A 35 mm handwheel drives a small rotary table, and its user winds it with finger and thumb. It needs a handle, 1,000 a year.

The handwheel is 8 mm thick, with an M6 thread right through it, parallel to its axis and 12 mm from it. The handle must stay inside the wheel's rim, so that nothing sticks out over the machine's table, and nothing may project behind the wheel.

In use the fingers push with up to 35 N. Allow 100 N at the tip for a knock. Hands are oily, and speeds reach 120 turns a minute.

The rim leaves 5.5 mm outside the thread's centre, so a grip 8.5 mm thick stays inside it. It is 20.5 mm long, enough for finger and thumb, with a 1.5 mm chamfer at the end.

I make it fixed rather than revolving: one turned piece instead of a sleeve on a spindle, and the fingers slip round it easily at this size. But they drag on it as they slip, and when the wheel is wound clockwise that drag unscrews a plain right-hand thread. The shoulder alone won't hold it for long, so the handle is fitted with medium-strength thread-locking compound, on threads cleaned of oil.

The M6 stud is 8 mm long and ends level with the wheel's back. A 2 mm relief under the shoulder lets the grip seat squarely. That relief is 4.6 mm across and takes the bending: a 100 N knock at the tip, 22.5 mm from the relief's far end, gives 100 x 22.5 / 9.56 = 235 MPa. Quenched and tempered 42CrMo4 stands that with a good margin. The handle is blackened.

The part in build123d (millimetres):

```python
"""Handle."""

from math import dist
from build123d import *

HANDLE_D = 8.5
HANDLE_L = 20.5
STUD_D, STUD_L = 6, 8  # threaded end, fitted with medium-strength thread-locking compound
NOSE_D = 14
NOSE_PITCH = 1
PITCH = {3: 0.5, 4: 0.7, 5: 0.8, 6: 1, 8: 1.25, NOSE_D: NOSE_PITCH}
STUD_RELIEF = 2


def profile(*corners):
    """A turned outline from corners (r, z) or (r, z, chamfer)."""
    points = []
    for k, (r, z, *size) in enumerate(corners):
        for other in (corners[k - 1], corners[k + 1]) if size else ():
            share = size[0] / dist((r, z), other[:2])
            points.append((r + (other[0] - r) * share, z + (other[1] - z) * share))
        if not size:
            points.append((r, z))
    return points


def core(d):
    """The radius of a thread's relief."""
    return d / 2 - 0.7 * PITCH[d]


def stud(d, length, relief):
    """Corners of a thread that hangs under z = 0, with its relief."""
    return (0, -length), (d / 2, -length, d / 2 - core(d)), (d / 2, -relief), (core(d), -relief), (core(d), 0)


HANDLE = profile(*stud(STUD_D, STUD_L, STUD_RELIEF), (HANDLE_D / 2, 0), (HANDLE_D / 2, HANDLE_L, 1.5), (0, HANDLE_L))
outline = HANDLE
bore = 0

low, top = outline[0][1], outline[-1][1]
if bore:
    outline = outline[1:-1] + [(bore / 2 + 0.4, top), (bore / 2, top - 0.4), (bore / 2, low + 0.4), (bore / 2 + 0.4, low)]
with BuildPart() as blank:
    with BuildSketch(Plane.XZ):
        Polygon(*outline, align=None)
    revolve(axis=Axis.Z)

result = blank.part
```
